A printing machine's cast head is open at the top for assembly, and this cover closes the opening against dust and fingers. The opening is about 367 x 172 mm and lies in the middle of a flat recess of 396 x 201 with corners of radius 8.5, which leaves a land some 14 wide all round. Moving parts pass 30 below the land, people will lean on the cover with about 100 N, and 200 are needed a year.

The recess settles the outline: 395 x 200 with 8 mm corners drops in with 0.5 to spare at each side. A flat blank is enough, so it is laser-cut from 1.9 mm S235 and powder-coated, with no bends.

A hand's 100 N in the middle of the 172 span bends it with 4.3 N m. Over a strip 170 wide that is about 42 MPa and half a millimetre of sag, far from the parts moving 30 below.

Six M4 button screws hold it, three along each long side. They stand 93 from the middle, in the centre of the land, where the casting has metal for their threads.

The model, in build123d:

```python
"""Top cover, drawn where it lies in the machine: x runs from the operator to the back, y = 0 is the machine's middle, and z runs up from its foot."""

import functools
import math
from dataclasses import dataclass, replace
from build123d import *

ADD = Mode.ADD
CUT = Mode.SUBTRACT
BACK = (1, 0, 0)
LEFT = (0, 1, 0)
UP = (0, 0, 1)
DOWN = (0, 0, -1)
PITCH = {3: 0.5, 4: 0.7, 5: 0.8, 6: 1, 8: 1.25, 10: 1.5, 12: 1.75}  # ISO 261, coarse
CORE = {3: 2.5, 4: 3.3, 5: 4.2, 6: 5, 8: 6.8, 10: 8.5, 12: 10.2}  # tap drills
CLEAR = {3: 3.4, 4: 4.5, 5: 5.5, 6: 6.6, 8: 9, 10: 11}  # ISO 273, medium
CAP_HEAD = {3: (5.5, 2.5), 4: (7, 3), 5: (8.5, 4), 6: (10, 5), 8: (13, 6), 10: (16, 8)}  # ISO 4762: head, key
COUNTERBORE = {3: 6.5, 4: 8.2, 5: 9.8, 6: 11.2, 8: 14.5, 10: 17.5}
BUTTON_HEAD = {3: (5.7, 1.65, 2), 4: (7.6, 2.2, 2.5), 5: (9.5, 2.75, 3), 6: (10.5, 3.3, 4)}  # ISO 7380: head, height, key
SET_KEY = {4: 2, 5: 2.5, 6: 3, 8: 4}  # ISO 4026
CLINCH = {4: (5.4, 7.9), 5: (6.4, 8.7)}  # self-clinching nuts: shank, body
BRASS_TIP = (1.9, 0.9)  # of a set screw M4: diameter and length
ORIGIN = [(0, 0, 0)]
HERE = Location()


def both(half):
    return -half, half


def step(point, way, by):
    return tuple(round(p + w * by, 3) for p, w in zip(point, way))


def against(way):
    return tuple(-w for w in way)


def facing(point, way, across=None):
    """The place at point whose z is way."""
    return Location(Plane(point, across or (LEFT if abs(way[0]) > 0.99 else Vector(BACK) - Vector(way).normalized() * Vector(way).normalized().X), way))


def outline(axis, at, points):
    """A sketch square to axis. Points are (y, z), (x, z) or (x, y); a third number rounds that corner."""
    plane = {"x": Plane.YZ.offset(at), "y": Plane.XZ.offset(-at), "z": Plane.XY.offset(at)}[axis]
    with BuildSketch(plane) as sketch:
        Polygon(*[p[:2] for p in points], align=None)
        for u, v, radius in [p for p in points if len(p) > 2 and p[2]]:
            fillet(sketch.vertices().sort_by_distance((u, v, 0))[0], radius)
    return sketch.sketch


def corners(u, v, radius=0):
    return [(u[0], v[0], radius), (u[1], v[0], radius), (u[1], v[1], radius), (u[0], v[1], radius)]


def prism(axis, span, points, mode=ADD):
    """An outline extruded along an axis, over span."""
    extrude(outline(axis, min(span), points), abs(span[1] - span[0]), dir={"x": BACK, "y": LEFT, "z": UP}[axis], mode=mode)


def block(x, y, z, mode=ADD, r=0, axis="z"):
    """A box between limits, its edges along axis rounded by r."""
    span, u, v = {"x": (x, y, z), "y": (y, x, z), "z": (z, x, y)}[axis]
    prism(axis, span, corners(u, v, r), mode)


def turned(profile, points=ORIGIN, way=UP, mode=ADD):
    """A profile of (diameter, height) pairs, revolved about way at each of the points."""
    with BuildSketch(Plane.XZ) as sketch:
        Polygon(*[(d / 2, z) for d, z in profile], align=None)
    solid = Solid.revolve(sketch.sketch.face(), 360, Axis.Z)
    add([facing(p, way) * solid for p in points], mode=mode)


def rod(points, way, d, length, mode=ADD, edge=0):
    ends = [(d - 2 * edge, 0), (d, edge), (d, length - edge), (d - 2 * edge, length)] if edge else [(d, 0), (d, length)]
    turned([(0, 0), *ends, (0, length)], points, way, mode)


def hole(points, way, d, depth):
    rod(points, way, d, depth, CUT)


def tapped(points, way, d, depth, through=False):
    """A thread at its major diameter; a blind one with the rest of its core hole."""
    below = depth + 2.5 * PITCH[d]
    end = [(0, depth)] if through else [(CORE[d], depth), (CORE[d], below), (0, below + 0.3 * CORE[d])]
    turned([(0, 0), (d, 0), (d, depth), *end], points, way, CUT)


def hexagon(points, way, flats, length, mode=ADD):
    with BuildSketch() as sketch:
        RegularPolygon(flats / 2, 6, major_radius=False)
    solid = Solid.extrude(sketch.sketch.face(), (0, 0, length))
    add([facing(p, way) * solid for p in points], mode=mode)


@dataclass(frozen=True)
class Screws:
    """A set of like screws: where their heads bear, the way they point, the length that they clamp, and the units that have them."""
    name: str
    kind: str
    d: int
    length: int
    seats: list
    way: tuple
    grip: float = 0
    units: tuple = (HERE,)

    def on(self, unit, own=None):
        """The same screws, as a piece of another unit sees them."""
        moves = [unit.inverse() * u for u in ([own] if own else self.units)]
        way = (Location((0, 0, 0), moves[0].orientation) * Pos(self.way)).position
        return replace(self, seats=[tuple((m * Pos(p)).position) for m in moves for p in self.seats], way=tuple(round(w, 9) for w in way))

    def clear(self, sunk=0, through=None, play=0, washer=0):
        """Clearance holes, with counterbores if the heads are sunk; play widens both, for a setting."""
        bore, wide = CLEAR[self.d] + play, COUNTERBORE[self.d] + play
        head = [(0, -sunk), (wide, -sunk), (wide, washer)] if sunk else [(0, 0)]
        turned([*head, (bore, washer), (bore, through or self.grip), (0, through or self.grip)], self.seats, self.way, CUT)

    def pierce(self, sheet):
        """Holes for their self-clinching nuts, in a sheet too thin to tap."""
        hole([step(p, self.way, self.grip) for p in self.seats], self.way, CLINCH[self.d][0], sheet)

    def nuts(self, sheet):
        return [u * facing(step(p, self.way, self.grip + sheet), self.way) * make_clinch_nut(self.d) for u in self.units for p in self.seats]

    def tap(self, through=0, lead=0):
        """Their threads: blind, or through a wall of that thickness; lead starts them early, on a drafted face."""
        mouths = [step(p, self.way, self.grip - lead) for p in self.seats]
        tapped(mouths, self.way, self.d, lead + (through or math.ceil(self.length - self.grip + 2 * PITCH[self.d])), bool(through))

    def copies(self):
        return [u * facing(p, against(self.way)) * make_screw(self.kind, self.d, self.length) for u in self.units for p in self.seats]

    def names(self, unit=None):
        count = len(self.seats)
        numbers = range(count * len(self.units)) if unit is None else range(unit * count, (unit + 1) * count)
        return [f"{self.name}-{n + 1}" for n in numbers]


CAP, BUTTON, GRUB, TIPPED, THUMB, PIVOT, HINGE, GUIDE, KING = "ISO4762", "ISO7380", "ISO4026", "brass tip", "thumb", "pivot", "hinge", "guide", "king"
SHOULDER = {PIVOT: (6, 4, 10, 4.5), HINGE: (6, 6, 10, 4.5), GUIDE: (8, 16, 13, 5.5), KING: (10, 10, 16, 7)}  # shoulder diameter and length; diameter and height of the ISO 7379 head
THUMB_HEAD = {4: (16, 9.5), 5: (20, 11.5)}  # DIN 464


@functools.cache
def make_screw(kind, d, length):
    shank = [(0, -length), (0.8 * d, -length), (d, 0.1 * d - length)]
    with BuildPart() as screw:
        if kind == CAP:
            (head, key), top = CAP_HEAD[d], d
            turned([*shank, (d, 0), (head, 0), (head, 0.9 * d), (0.9 * head, d), (0, d)])
        elif kind == BUTTON:
            head, top, key = BUTTON_HEAD[d]
            turned([*shank, (d, 0), (head, 0), (head, 0.15 * top), (0.85 * head, 0.55 * top), (1.3 * key, top), (0, top)])
        elif kind == GRUB:
            top, key = 0, SET_KEY[d]
            turned([*shank, (d, 0), (0, 0)])
        elif kind == TIPPED:  # drawn in one with its tip
            (tip, out), top, key = BRASS_TIP, 0, SET_KEY[d]
            turned([(0, -length), (tip, -length), (tip, out - length), *[(u, z + out) for u, z in shank[1:]], (d, 0), (0, 0)])
        elif kind == THUMB:
            (head, top), key = THUMB_HEAD[d], 0
            turned([*shank, (d, 0), (head / 2, 0), (head / 2, 0.6 * top), (head, 0.6 * top), (head, top - 0.5), (head - 1, top), (0, top)])
        else:
            (pin, reach, head, top), key = SHOULDER[kind], CAP_HEAD[d][1] - 1
            turned([*shank, (d, -reach), (pin - 0.04, -reach), (pin - 0.04, 0), (head, 0), (head, top - 0.5), (head - 1, top), (0, top)])
        if key:
            hexagon([(0, 0, top)], DOWN, key, 0.35 * d if kind == BUTTON else 0.55 * d, CUT)
    return screw.part


def make_clinch_nut(d):
    shank, body = CLINCH[d]
    with BuildPart() as part:
        turned([(d, -0.9), (shank, -0.9), (shank, 0), (body, 0), (body, 2), (d, 2)])
    return part.part


HEIGHT = 1355
PANEL_SHEET = 1.9
LID_X, LID_HALF, LID_Z = (90, 485), 100, HEIGHT - 2


def grid(us, vs):
    return [(u, v) for u in us for v in vs]


LID_SCREWS = Screws("Top cover screw", BUTTON, 4, 10, [(x, y, LID_Z + PANEL_SHEET) for x, y in grid((120, 290, 460), both(93))], DOWN, PANEL_SHEET)

with BuildPart() as cover:
    block(LID_X, both(LID_HALF), (LID_Z, LID_Z + PANEL_SHEET), r=8)
    LID_SCREWS.clear()

result = cover.part
```
